Between neighbouring ports of a four-port module cage stands a wall that guides the modules, ties roof to floor and clamps a spring plate against the back wall. Ports are 14 wide at 14.25 pitch. With y from the mouth and z from the board, the floor's top is at z = 0.5 and ends at y = 35; the floor is 0.3 thick, has slots 2.0 x 0.45 for the wall's shoulders at y = 12.5, 20.5 and 28.5, and is laser-welded to the wall; the roof lies from z = 9.45 to 9.7, with slots 3.0 x 0.35 at y = 8.1, 13.9, 23.35, 29.15, 38.6 and 44.4. The spring plate's front face is at y = 48.05 and the back wall's outer face at 48.8; they are slotted up to z = 2.8 and 2.9. The board has plated 1.05 holes at y = 12.5 to 44.5 in steps of 8, and tracks cross under the wall behind the floor. Each spring leaf pushes with up to 17 N. Three go in each cage, so 90,000 a year.

The pitch leaves 0.25 between ports, so that is the thickness. Nickel silver takes a tight fold and needs no plating on its cut edges. The part is stamped flat, and its tabs are folded after it stands in the cage.

Six tabs enter the roof. Three are split, and their halves fold opposite ways, so they hold the roof down without pulling the wall sideways. The other three stay straight, end flush with the roof and only locate it. A seventh tab at the rear passes through the spring plate and folds over the back wall, drawing the wall onto the plate.

Five press-fit tails reach the board. Each has an eye 1.2 wide that closes in its 1.05 hole, under a 1.8 shoulder that stands on the board. Behind the floor the lower edge runs 0.25 above the board, clear of the tracks.

The model, in CadQuery:

```python
"""Divider."""

import math

import cadquery as cq

BOARD_T = 1.57
PORT_H = 8.95
CAGE_L = 48.8
CAGE_T = 0.25
FLOOR_TOP = 0.5
WALL_Z = 0.25
ROOF_Z = FLOOR_TOP + PORT_H
CAGE_TOP = ROOF_Z + CAGE_T
LOCK_Y, PEG_Y = [[y + 15.25 * i for i in range(3)] for y in (8.1, 13.9)]
TAB_W = 2.8
LOCK_L = 1.1
LOCK_R = 0.1
SLIT = 0.3
TAIL_Y = [12.5 + 8 * i for i in range(5)]
TAIL_W = 1.2
TAIL_L = 2.4
TAIL_TIP = 0.4
SHOULDER_W = 1.8
EYE_L, EYE_END, EYE_LEG = 1.8, 0.24, 0.32
FLOOR_L = 35
KICK_T = 0.5
KICK_Y = CAGE_L - CAGE_T - KICK_T


def tail():
    """A press-fit tail under a shoulder that stands on the board. Its eye runs on past all that is wider than the plated hole."""
    waist, end = -BOARD_T / 2, EYE_END / 2
    top, bottom = waist + EYE_L / 2, waist - EYE_L / 2
    eye = (
        cq.Workplane("YZ")
        .moveTo(end, bottom)
        .lineTo(TAIL_W / 2 - EYE_LEG, waist)
        .lineTo(end, top)
        .threePointArc((0, top + end), (-end, top))
        .lineTo(EYE_LEG - TAIL_W / 2, waist)
        .lineTo(-end, bottom)
        .threePointArc((0, bottom - end), (end, bottom))
        .close()
        .extrude(t, both=True)
    )
    side = [(TAIL_TIP / 2, -TAIL_L), (end + EYE_LEG, bottom), (TAIL_W / 2, waist), (end + EYE_LEG, top)]
    shoulder = (
        cq.Workplane("YZ")
        .center(0, FLOOR_TOP / 2)
        .rect(SHOULDER_W, FLOOR_TOP)
        .extrude(t / 2, both=True)
    )
    return (
        cq.Workplane("YZ")
        .polyline(side + [(-u, v) for u, v in reversed(side)])
        .close()
        .extrude(t / 2, both=True)
        .union(shoulder)
        .cut(eye)
    )


def wall(length, top):
    """An upright wall of the cage: on the floor in front, and clear of the board's tracks behind it."""
    step = FLOOR_L + SLIT
    body = (
        cq.Workplane("YZ")
        .polyline([(0, FLOOR_TOP), (step, FLOOR_TOP), (step, WALL_Z), (length, WALL_Z), (length, top), (0, top)])
        .close()
        .extrude(t / 2, both=True)
    )
    for y in TAIL_Y:
        body = body.union(tail().translate((0, y, 0)))
    return body


folded = True

t, lock = CAGE_T, (TAB_W - SLIT) / 2


def tab(plane, start, face, width):
    """A tab that passes through the shell and is folded down on its outer face."""
    r = LOCK_R + t / 2
    bend = face - LOCK_R
    if not folded:
        length = bend - start + r * math.pi / 2 + LOCK_L - r
        return cq.Workplane(plane).center(0, start + length / 2).rect(t, length).extrude(width)
    return (
        cq.Workplane(plane)
        .moveTo(-t / 2, start)
        .lineTo(-t / 2, bend)
        .tangentArcPoint((r, face + t), relative=False)
        .lineTo(LOCK_L, face + t)
        .lineTo(LOCK_L, face)
        .lineTo(r, face)
        .tangentArcPoint((t / 2, bend), relative=False)
        .lineTo(t / 2, start)
        .close()
        .extrude(width)
    )


pegs = (
    cq.Workplane("YZ")
    .pushPoints([(y, (ROOF_Z + CAGE_TOP) / 2) for y in PEG_Y])
    .rect(TAB_W, CAGE_TOP - ROOF_Z)
    .extrude(t / 2, both=True)
)
divider = wall(KICK_Y, ROOF_Z).union(pegs)

# Split tabs, folded opposite ways over the roof
for y in LOCK_Y:
    for s in (-1, 1):
        plane = cq.Plane(origin=(0, y + s * TAB_W / 2, 0), xDir=(s, 0, 0), normal=(0, -s, 0))
        divider = divider.union(tab(plane, ROOF_Z, CAGE_TOP, lock))

# The rear tab draws the back wall onto the kick-out spring
plane = cq.Plane(origin=(0, 0, WALL_Z), xDir=(1, 0, 0), normal=(0, 0, 1))
divider = divider.union(tab(plane, KICK_Y, CAGE_L, TAB_W - WALL_Z))

result = divider
```
